This small post anchors the outer end of a hairspring under the main plate of a dial gauge. Depths run down from the plate's underside.

- The plate is 1.5 mm thick, with a reamed 2.48 mm hole. Nothing may stand above its upper face.
- The spring ends in an eye, 2.56 mm inside and 0.6 mm high, which sits between 0.7 and 1.3 mm. It is bonded to the post and must not drop off before the adhesive cures.
- A gear wheel, 18.3 mm in diameter, turns beside the post with its upper face at 2.2 mm. Its axis is 10.97 mm from the post's.
- The spring twists the post with about 0.2 N mm.
- The post goes in from below, through the eye.
- Make 3,000 a year.

The spring's pull is tiny, so the post only has to stay put and keep the eye at its height. I turn it from brass bar in one setting.

The shank is 2.5 mm in diameter. It presses into the plate by 0.02 mm and leaves 0.03 mm round it inside the eye for adhesive. It is 2.9 mm long: 1.5 mm fills the plate and ends flush, and 1.4 mm hangs below.

A head, 3.4 mm in diameter and 0.4 mm thick, closes the lower end. Its face lies 0.1 mm under the eye, so the spring can't fall off while the bond cures. The head ends 0.4 mm above the wheel's face and 0.1 mm outside its rim. A 0.15 mm lead at the upper end starts the press fit.

The part in build123d (millimetres):

```python
"""Hairspring stud. z = 0 is the head's upper face, 1.4 mm below the plate's underside; z points up, into the plate."""

from build123d import *

LEAD = 0.15
STUD_D, STUD_L, STUD_HEAD, STUD_HEAD_T = 2.5, 2.9, 3.4, 0.4  # it stands beyond the wheel's rim, and its head keeps the hairspring's eye on


def turned(*corners):
    """A body of revolution about z, from the (diameter, z) corners of its section."""
    with BuildPart() as body:
        with BuildSketch(Plane.XZ):
            Polygon(*[(d / 2, z) for d, z in corners], align=None)
        revolve(axis=Axis.Z)
    return body.part


with BuildPart() as stud:
    add(turned((0, -STUD_HEAD_T), (STUD_HEAD, -STUD_HEAD_T), (STUD_HEAD, 0), (STUD_D, 0), (STUD_D, STUD_L - LEAD), (STUD_D - 2 * LEAD, STUD_L), (0, STUD_L)))

result = stud.part
```
